The welded frame of a portable generator has two long sides, which must be tied together at one end. The same part is used in two places, so 80,000 are needed a year.

- It joins two parallel steel tubes, 30 mm in diameter, with their centres 520 mm apart. In one place these run horizontally, in the other vertically; the part always meets them square.
- In the upper place people lift the generator by it with bare hands: 650 N at mid-length.
- In the lower place it carries half of a fuel tank, about 145 N, on two welded tabs, 105 mm to one side of the middle and 135 mm to the other.
- It is welded to both tubes and then coated with the frame, for use outdoors.

The hand lift governs. I use 30 × 1.5 mm tube in S235: it is comfortable to grip and welds well to the frame. Taken as simply supported over 490 mm, 650 N gives 650 × 490 / 4 = 79,600 N·mm. Divided by a section modulus of 912 mm³ that is 87 MPa, well under half of yield. The tank's load is far smaller.

The tube is sawn to 506 mm, then each end is milled to a hollow of 15.1 mm radius about the neighbour's centre, 260 mm from the middle. That leaves 0.1 mm of gap along most of the joint. The saw cut blunts the tips, and the weld fills the wider gap there. Both hollows have parallel axes, so the tube fits horizontal rails and vertical posts alike, and one part number does for both.

The model, in FreeCAD:

```python
"""Cross tube."""

import FreeCAD as App
import Part
from FreeCAD import Vector

TUBE_D = 30
TUBE_WALL = 1.5
SIDE_Y = 260
CROSS_L = 506
COPE_D = 30.2

start = Vector(-CROSS_L / 2, 0, 0)
axis = Vector(1, 0, 0)
outer = Part.makeCylinder(TUBE_D / 2, CROSS_L, start, axis)
bore = Part.makeCylinder(TUBE_D / 2 - TUBE_WALL, CROSS_L, start, axis)
tube = outer.cut(bore)

cope = Part.makeCylinder(COPE_D / 2, 2 * TUBE_D, Vector(SIDE_Y, 0, -TUBE_D))
copes = [cope, cope.rotated(Vector(0, 0, 0), Vector(0, 0, 1), 180)]

result = tube.cut(copes)
Part.show(result)
```
